- What the thumb presses to open a pocket compass; 20,000 a year.
- Datum: the mouth of its recess, measured outward.
- Recess: 2.85 mm in diameter, 1.3 mm deep. Its floor ends the stroke.
- Push pin: 1.5 mm in diameter over its knurled end, in the middle, with its end 1.1 mm outside the mouth at rest. The two must stay together.
- Stroke: 1.0 mm, so the button's underside rests 0.3 mm inside the mouth.
- It must still stand proud when fully pressed.
- A cord ring passes 11.6 mm outside the mouth.
- Load: a thumb, 12 N or more against the stop.
- Bare skin, sweat and pocket dust; no iron or steel.

It is a plain cap, so I cold head it from brass wire, polish it and plate it with nickel against sweat. At 2.7 mm across it has 0.075 mm of play a side in the recess, enough to slide and little enough to keep most dust out.

The blind hole is 1.45 mm in diameter for a press fit on the pin's 1.5 mm knurl, which bites into the brass. Its depth of 1.4 mm sets the position: with the pin at the bottom, the underside sits 0.3 mm inside the mouth and leaves the full 1.0 mm of stroke.

The button is 2 mm long. It stands out 1.7 mm at rest and 0.7 mm when pressed, and 0.6 mm of metal remains over the pin. A 0.5 mm round spares the thumb.

The part in CadQuery (millimetres):

```python
"""Button. Its underside lies on z = 0, which at rest is 0.3 mm inside the recess's mouth; +Z points outward."""

import cadquery as cq

BUTTON_D, BUTTON_L, BUTTON_ROUND = 2.7, 1.7, 0.5
BUTTON_IN = 0.3
BUTTON_HOLE = (1.45, 1.4)

result = (
    cq.Workplane("XY")
    .circle(BUTTON_D / 2)
    .extrude(BUTTON_IN + BUTTON_L)
    .faces(">Z")
    .edges()
    .fillet(BUTTON_ROUND)
    .cut(cq.Workplane("XY").circle(BUTTON_HOLE[0] / 2).extrude(BUTTON_HOLE[1]))
)
```
